This is the rear cover of a cleaning robot, 2,500 a year, behind which the fuses and the main boards' plugs lie; it must come off the standing machine by hand. Datum: the floor under the machine's middle, y forward. It meets the side covers at y −128, a skirt at height 110, and above it a collar along a plane at height 454 at y 0, falling 14° forward. Its skin lies about 266 behind the middle. The base plate's underside is at 118; the tray's top, at 255, has M4 threads at x ±171, y −163, reached from inside once the two water tanks are lifted out. The collar is cut away over the middle 132 mm, leaving a 7 mm gap to the lid. A 70 × 84 camera window sits at height 401, two 64 × 9 charging contacts at 295 and 326. Their carriers screw on at x ±47, y −248, heights 310.5 and 401. Corner cameras pass through the wall at x ±116, height 473, into hoods glued on outside, and look down from there.

With its double curves and openings this is a moulding: PC-ABS, 3 mm thick, painted. The tool opens straight to the rear. Window, contact openings and camera ways all run in that direction, so none needs a slide.

To come off by hand, the shell hooks in below and is screwed only above. Two tongues, 2.6 mm thick, slide under the base plate. Two lugs lie on the tray and take thumb screws from inside. The lugs' 4.5 mm holes run across the opening direction, so they are drilled after moulding.

Four bosses inside take 2.9 mm tapping screws for the contact carrier and the docking camera, which leave with the shell. Over the middle 130 mm the upper edge rises 5.4 mm in a 2 mm wall, and only a narrow seam is left under the lid. Elsewhere 0.8 mm is left to the side covers and the skirt.

The model, in CadQuery:

```python
"""Rear shell. Two tongues slide under the base plate, and two thumb screws behind the tanks hold it: it comes off the standing robot."""

import math
import cadquery as cq

WALL = 3
THIN = 2
SEAM = 0.8
DRAFT = 1
FLANK_R, WIDEST_Y = 1100, -52  # bow of the flanks, and where the body is widest
HEM = (219, -268, 256, 144, 90, 352, 382)
FOOT = (215, -266, 254, 142, 88, 350, 380)
WAIST = (211, -262, 250, 138, 84, 346, 376)
CREASE = (203, -276, 258, 150, 84, 290, 376)
SHOULDER = (197, -262, 254, 148, 82, 297, 370)
HEM_Z, LEDGE_Z, WAIST_Z = 22, 110, 124
CREASE_Z, SHOULDER_Z, SHOULDER_TILT = 427, 454, 14
REAR_SEAM_Y = -128
WINDOW_W, WINDOW_H, WINDOW_Z = 70, 84, 401
STRIP_W = 64
STRIP_H = 9
STRIP_ZS = (295, 326)
CARRIER_Z, CARRIER_SCREW_X, REAR_BOSS_Y = sum(STRIP_ZS) / 2, 47, -248
HOOD_AT = (105, -245, 476)
HOOD_TURN = 26
HOOD_LEAN = 7
HOOD_TIP = (14, -1)  # middle of the hood's tip, outward and upward from the middle of the hood
HINGE_TAB = 64
SILL_H = 5.4
T = 3
PLATE_Z, TRAY_Z = 118, 252
TRAY_TOP = TRAY_Z + T
REAR_LUGS = ((108, -224), (171, -163))
X, FRONTWARD, REARWARD = (1, 0, 0), (0, 1, 0), (0, -1, 0)
FAR = 700


def slope(degrees):
    return math.tan(math.radians(degrees))


def polar(r, degrees, about=(0, 0)):
    return about[0] + r * math.cos(math.radians(degrees)), about[1] + r * math.sin(math.radians(degrees))


TILTED = (0, *polar(1, 90 - SHOULDER_TILT))
SHOULDER_PLANE = cq.Plane((0, 0, SHOULDER_Z), X, TILTED)
CREASE_PLANE = cq.Plane((0, 0, CREASE_Z), X, TILTED)
RIM_PLANE = cq.Plane(SHOULDER_PLANE.toWorldCoords((0, 0, -SEAM * 1.5)), X, TILTED)


def peg(d, at, way, length, draft):
    """A cone from a point; it narrows by the draft on its way."""
    return cq.Solid.makeCone(d / 2, d / 2 - length * slope(draft), length, cq.Vector(*at), cq.Vector(*way))


def pad(at, way, w, h, r, length, draft=DRAFT):
    """A rounded rectangle drawn out along way; it narrows by the draft."""
    plane = cq.Workplane(cq.Plane(at, X, way))
    start = cq.Sketch().rect(w, h).vertices().fillet(r)
    if not draft:
        return plane.placeSketch(start).extrude(length)
    less = length * slope(draft)
    end = cq.Sketch().rect(w - 2 * less, h - 2 * less).vertices().fillet(r - less)
    return plane.placeSketch(start, end.moved(cq.Location((0, 0, length)))).loft(ruled=True)


def plan(row, inset=0):
    """An outline of eight tangent arcs."""
    half, rear, front, rear_corner, front_corner, rear_bow, front_bow = row
    flank, corners = cq.Vector(half - FLANK_R, WIDEST_Y, 0), []
    for end, corner, bow, way in ((rear, rear_corner, rear_bow, -1), (front, front_corner, front_bow, 1)):
        hub = cq.Vector(0, end - way * bow, 0)
        span, a, b = hub - flank, FLANK_R - corner, bow - corner
        along, u = (a * a - b * b + span.Length ** 2) / (2 * span.Length), span.normalized()
        centre = flank + u * along + cq.Vector(-u.y, u.x, 0) * (way * math.sqrt(a * a - along * along))
        to_end, to_flank = (centre - hub).normalized(), (centre - flank).normalized()
        corners += [centre + v * (corner - inset) for v in (to_end, (to_end + to_flank).normalized(), to_flank)][::-way]
    right = [*corners[:3], cq.Vector(half - inset, WIDEST_Y, 0), *corners[3:]]
    left = [cq.Vector(-p.x, p.y, 0) for p in right[::-1]]
    points = [*right, cq.Vector(0, front - inset, 0), *left, cq.Vector(0, rear + inset, 0), right[0]]
    return cq.Wire.assembleEdges([cq.Edge.makeThreePointArc(*points[k:k + 3]) for k in range(0, 16, 2)])


def barrel(inset=0):
    """The body from its hem to the shoulder seam."""
    rows = [
        (cq.Plane.XY((0, 0, HEM_Z - 5)), HEM),
        (cq.Plane.XY((0, 0, LEDGE_Z)), FOOT),
        (cq.Plane.XY((0, 0, WAIST_Z)), WAIST),
        (CREASE_PLANE, CREASE),
        (SHOULDER_PLANE, SHOULDER),
    ]
    return cq.Solid.makeLoft([plan(row, inset).moved(cq.Location(plane)) for plane, row in rows], True)


def rim_z(y):
    """Height of the rim under the shoulder seam."""
    return RIM_PLANE.origin.z - (y - RIM_PLANE.origin.y) * slope(SHOULDER_TILT)


def rear_share():
    """The share of the barrel that the rear shell takes."""
    front, bottom = REAR_SEAM_Y - SEAM, LEDGE_Z + SEAM
    return (
        cq.Workplane("YZ")
        .polyline([(front, bottom), (front, rim_z(front)), (-FAR, rim_z(-FAR)), (-FAR, bottom)])
        .close()
        .extrude(FAR, both=True)
    )


def lug(x, y, z):
    """A screw lug that runs out to the rear wall; its hole is drilled."""
    return (
        cq.Workplane("XY", origin=(x, y, z))
        .moveTo(0, -1.25).rect(16, 7.5)
        .moveTo(0, 0).circle(4.5 / 2)
        .extrude(T)
        .union(pad((x, y + 2.5, z + T / 2), FRONTWARD, 16, T, 0.5, 4))
        .union(pad((x, y - 5, z + T / 2), REARWARD, 16, T - 0.2, 0.5, 44, -0.55))
    )


def hood_place(side):
    """The frame of a corner hood: z out of the wall, x to the right as seen from outside."""
    out_x, out_y = polar(1, side * HOOD_TURN - 90)
    plane = cq.Plane((side * HOOD_AT[0], *HOOD_AT[1:]), (-out_y, out_x, 0), (out_x, out_y, 0))
    return cq.Location(plane) * cq.Location((0, 0, 0), (0, 0, 1), -side * HOOD_LEAN)


LUG_ZS = (PLATE_Z - T, TRAY_TOP)
REAR_TONGUES, REAR_HOLES = ([(s * x, y, z) for s in (-1, 1)] for (x, y), z in zip(REAR_LUGS, LUG_ZS))


def hinge_sill():
    """Under the lid's tab the rear shell rises, and leaves only a fine seam."""
    outer, inner = (plan(SHOULDER, inset).moved(cq.Location(RIM_PLANE)) for inset in (0, THIN))
    ring = cq.Solid.extrudeLinear(outer, [inner], cq.Vector(*TILTED) * SILL_H)
    tab = cq.Workplane("XY").box(2 * (HINGE_TAB + 1), FAR, FAR, centered=(True, False, False))
    return cq.Workplane(obj=ring).intersect(tab.translate((0, REAR_SEAM_Y - FAR, 0)))


fittings = cq.Workplane("XY")
for at in REAR_HOLES:
    fittings = fittings.union(lug(*at))
for x, y, z in REAR_TONGUES:
    fittings = fittings.union(pad((x, y + 6, z + T / 2 - 0.2), REARWARD, 16, T - 0.4, 0.5, 44, -0.55))

# Bosses for 2.9 tapping screws, from their free ends toward the wall
for at in [(s * CARRIER_SCREW_X, REAR_BOSS_Y, z) for s in (-1, 1) for z in (CARRIER_Z, WINDOW_Z)]:
    boss = cq.Workplane(obj=peg(6, at, REARWARD, 20, -DRAFT)).cut(cq.Workplane(obj=peg(2.4, at, REARWARD, 8.5, 0.6)))
    fittings = fittings.union(boss)
fittings = fittings.intersect(cq.Workplane(obj=barrel(WALL / 3)))

shell = (
    cq.Workplane(obj=barrel())
    .intersect(rear_share())
    .cut(cq.Workplane(obj=barrel(WALL)))
    .union(fittings)
    .union(hinge_sill())
    .cut(pad((0, -250, WINDOW_Z), REARWARD, WINDOW_W, WINDOW_H, 6, 30, 0))
)
for z in STRIP_ZS:
    shell = shell.cut(pad((0, -250, z), REARWARD, STRIP_W + 9, STRIP_H + 7, 7.9, 30, 0))
for side in (-1, 1):  # ways for the corner cameras
    x, y, z = (hood_place(side) * cq.Location((side * HOOD_TIP[0], HOOD_TIP[1], -3))).toTuple()[0]
    shell = shell.cut(pad((x, y - 25, z), FRONTWARD, 34, 24, 4, 50, 1))

result = shell
```
